Each wheel of a small underwater robot turns on a bush over a fixed stub axle. This part keeps wheel and bush from coming off. Heights are from the stub's end face, outward, in mm.

- The stub's end is 22.4 across. It has a central hole for a 3.9 x 13 thread-forming screw with a 7.4 head, and two sockets 3.1 wide, open through its 3 thick end wall, 7.2 either side of the centre.
- The bush ends flush with the stub, at 27.6 diameter.
- The wheel's hub ends at −0.3, as a ring from 28.8 to 33.8 diameter, and turns at 27.5 rpm.
- A hub cap leaves 11 of height and 60 of diameter.
- Dragged over the pool's edge, a wheel pushes outward with 50 N.
- The rubbing hub must not loosen the screw.
- Chlorinated water, no grease. 120,000 a year.

A flat disc does the whole job. At 35 mm across it covers the hub's ring, and it leaves the wheel its 0.3 mm of end play. At 2.5 mm thick it takes the 50 N push. The load sits about 12 mm outside the edge of the screw head and bends the disc there with roughly 25 MPa, which acetal bears. Acetal also lets the hub rub on it wet, without grease.

The hub's friction tries to turn the disc, and with it the screw. Two pegs, 2.8 mm thick and 2.5 mm long, stand in the stub's sockets and take that torque, so the screw only clamps. They taper towards their ends and drop in easily.

At 120,000 a year it is injection moulded, parted at its bearing face with the pegs in one half. The 4.4 mm centre hole clears the screw, and the outer rim is rounded.

The model, in OpenSCAD:

```openscad
// Wheel retainer. z points outward; the stub's end face, from which the brief counts heights, is at z = 46.

$fn = 180;

SIDES = [1, -1];  // left, right
WALL = 2.5;
CLEAR = 4.4;
STUB_END = 46;
RETAINER_KEY = 7.2;

RETAINER_R = 17.5;
EDGE_R = 0.8;
KEY_D = 2.8;
KEY_LONG = 2.5;
KEY_SLOPE = 0.05;
eps = 0.01;

// A round of diameter d at z = 0, which runs down and closes in by `slope`.
// Its top reaches eps further up, into the disc.
module rod(long, d, slope = 0) {
    translate([0, 0, -long])
        cylinder(h = long + eps, r1 = d / 2 - slope * long, r2 = d / 2 + slope * eps);
}

// The disc's half section, (r, z), with its outer top corner rounded.
module half_section() {
    steps = 16;
    top = STUB_END + WALL;
    polygon(concat(
        [[CLEAR / 2, STUB_END], [RETAINER_R, STUB_END]],
        [for (k = [0 : steps])
            let (a = 90 * k / steps)
            [RETAINER_R - EDGE_R + EDGE_R * cos(a), top - EDGE_R + EDGE_R * sin(a)]],
        [[CLEAR / 2, top]]
    ));
}

module wheel_retainer() {
    union() {
        rotate_extrude() half_section();
        for (s = SIDES)
            translate([s * RETAINER_KEY, 0, STUB_END])
                rod(KEY_LONG, KEY_D, KEY_SLOPE);
    }
}

wheel_retainer();
```
